A steel bowl held at 4 °C by copper tube soldered round it needs a part that keeps off the 25 °C air around it and carries bowl and tube, about 1 kg, on a steel shelf. With x to the right and y to the rear of the bowl's axis, and heights from the shelf, the bowl's floor lies at 15.2 mm and the underside of its 109 mm radius rim at 85.7 mm; the coil reaches 99.8 mm radius, a steel ring of 111 mm inside radius stands outside, and a rubber boot fills the middle to 43 mm. The bowl comes down from above with two 6 mm coil tails at (24, 97) and (-36, 97), an 8 mm drain at (-62, 35) and a sensor's 10 mm nut at (62, 0), with passages needed below all four. Below the sensor the flange of a rubber grommet, 16 mm across, stands 2 mm above the shelf; 3,000 a year.

One piece has to insulate, carry the bowl and let four things through its floor. Polyurethane, foamed up in a shut mould, takes all these shapes in one step.

The side wall is about 9.5 mm thick, nearly all the room between coil and steel ring. With its inside at 4 °C it lets in about 0.025 x 0.047 x 21 / 0.0095 = 2.6 W. The floor is 15.2 mm thick. Rim and floor touch the bowl, so that no moist air finds its way to the coil.

Both sides taper by about 1°, to leave the mould and to slide into the ring. The coil's tails stand further out than its turns, so two pockets, open to the top, let them pass as the bowl comes down. Behind the outer tail about 3 mm of foam remains.

The holes for tails and drain are 0.1 mm tight in radius at the foot and 0.2 mm free at the top, where the tubes enter. The middle hole stays 3 mm clear of the boot. The sensor's hole is 17 mm wide at the foot and 17.6 mm at the top, which leaves 0.5 mm all round the grommet's flange. A hole of 14.8 mm would clear the sensor's nut, but be 1.2 mm too narrow for the flange, which could hold the foam off the shelf.

The part in CadQuery (millimetres):

```python
"""Insulation. Tight on the bowl's rim and floor and round the tubes, so that no room air reaches the coil.

The bowl's axis is z, and z = 0 lies 134 mm below the shelf.
"""

import math
import cadquery as cq

WALL = 3
DECK = 228
FRAME_T = 2.5
SHELF = 134
TOP = DECK - WALL
GUARD_R = 114
GUARD_T = 3
GUARD_TOP = TOP - FRAME_T
BOWL_R = 93
BOWL_T = 0.8
BOWL_FLOOR = 150
BOWL_HOLE = 41
BOWL_TOP = GUARD_TOP - 2
DRAIN_AT = (-62, 35)
DRAIN_D = 8
PROBE_AT = (62, 0)
LINE_D = 6
COIL_R = BOWL_R + BOWL_T + LINE_D / 2 + 0.03
COIL_IN = (24, COIL_R)
COIL_OUT = (-36, COIL_R)

FOAM_OUTSIDE = [(GUARD_R - GUARD_T - 1.6, SHELF), (GUARD_R - GUARD_T, BOWL_TOP - BOWL_T)]

seat, rim, r = BOWL_FLOOR - BOWL_T, BOWL_TOP - BOWL_T, LINE_D / 2


def pocket_outline(x, y, z, grow):
    """The outline of a tail's pocket at height z, grown by grow on every side."""
    sign = math.copysign(1, x)
    side, inner = x + sign * (r + 0.2 + grow), x / 4 - sign * grow
    back, front = y + r + 0.2 + grow, y - 12 - grow
    corner = r + grow
    return (
        cq.Workplane("XY", origin=(0, 0, z))
        .moveTo(side, front)
        .lineTo(side, back - corner)
        .tangentArcPoint((side - sign * corner, back), relative=False)
        .lineTo(inner, back)
        .lineTo(inner, front)
        .close()
        .val()
    )


foam = (
    cq.Workplane("XZ")
    .polyline([(BOWL_HOLE + 5, SHELF), *FOAM_OUTSIDE, (101.4, rim), (100.2, seat), (BOWL_HOLE + 5.4, seat)])
    .close()
    .revolve(360, (0, 0, 0), (0, 1, 0))
    .edges(cq.selectors.RadiusNthSelector(2))  # the bowl's floor corner
    .fillet(6)
)

# pockets for the coil's tails
draft = (rim - seat) * math.tan(math.radians(1))
for x, y in (COIL_IN, COIL_OUT):
    pocket = cq.Solid.makeLoft([pocket_outline(x, y, seat, 0), pocket_outline(x, y, rim, draft)], True)
    foam = foam.cut(cq.Workplane(obj=pocket))

# passages for the sensor, clear of its grommet's flange, and for the drain and the tails
for at, radius in ((PROBE_AT, 8.6), (DRAIN_AT, DRAIN_D / 2), (COIL_IN, r), (COIL_OUT, r)):
    hole = cq.Solid.makeCone(radius - 0.1, radius + 0.2, seat - SHELF, pnt=cq.Vector(*at, SHELF))
    foam = foam.cut(cq.Workplane(obj=hole))

result = foam
```
